Four thin silicon cells have to stay put on a flat circuit board until clear resin is poured over them and cures. Design what holds them down.

Datum is the middle of the board's upper face, with x along the cells. Each cell is 39 x 5 x 0.2 mm. Together they fill x = -18 to 21 and y = ±10.75, with gaps of 0.5 mm between them. They arrive soldered together as one string. Its ribbons are 0.1 mm thick and lie between cells and board from x = 19.25 to 20.75.

The cells are brittle and must lie level, with no rocking on the ribbons. The only load is handling and the flow of the resin. Nothing should show outside the cell field. Yearly need: 3,000.

Liquid glue would need metering and could lift the cells unevenly. Double-sided PET tape has a known thickness and holds at once. I choose 0.1 mm, the same as the ribbons, so each cell rests level on tape and ribbon.

One sheet serves all four cells, since the string is laid down in one go. It measures 36 x 21 mm and is centred at x = 0.5. Its front end is at x = 18.5, which keeps it 0.75 mm off the ribbons. It stays 0.5 mm inside the cells at the rear and 0.25 mm inside at each long side, so its outer edge is hidden.

The tape is blanked on its liner with a steel-rule die, which is cheap enough for 3,000 a year. The corners are rounded to 1 mm.

The part in build123d (millimetres):

```python
"""Cell tape. The origin is the middle of its underside, which lies at x = 0.5 on the board."""

from build123d import *

RIBBON_T = 0.1
TAPE_L = 36  # under the cells, as thick as the ribbon
TAPE_W = 21
TAPE_R = 1

with BuildPart() as tape:
    with BuildSketch():
        RectangleRounded(TAPE_L, TAPE_W, TAPE_R)
    extrude(amount=RIBBON_T)

result = tape.part
```
